- Ten ceramic blocks in a surge arrester are pressed together by springs. The blocks vary in height, and this part makes up the difference.
- The space to fill is 2 mm on average and 0 to 4 mm at the extremes. The finished stack must be within 0.25 mm of its set length.
- Above: a flat block face, 50 mm across. Below: a flat metal face, 50 mm across, with a 12.5 mm hole in the middle.
- Tape is wound tightly round the stack at 50 mm diameter.
- Load: 2.2 kN in compression.
- It carries the full current, 16 kA for 0.2 s in a fault.
- Dry and sealed in for life.
- For 3,000 arresters a year.

One thickness, used in varying numbers, is simplest to stock and count. With 0.5 mm steps the nearest number of shims is never more than 0.25 mm out. None to eight cover the whole 0 to 4 mm, and four suit the average stack.

Each is a plain disc, 50 mm across, the same as its neighbours. So it leaves no ledge under the tape, and the current enters the block over its full face. There is no hole: nothing has to pass, and a hole would only take away contact.

The material is 1050 aluminium sheet, which conducts well and is easily blanked. The discs are stamped, then tumbled, because a burr would hold the faces apart.

CAD program (build123d, mm):

```python
"""Shim."""

from build123d import *

BLOCK_D = 50
SHIM_T = 0.5
UP = (Align.CENTER, Align.CENTER, Align.MIN)

with BuildPart() as shim:
    Cylinder(BLOCK_D / 2, SHIM_T, align=UP)

result = shim.part
```
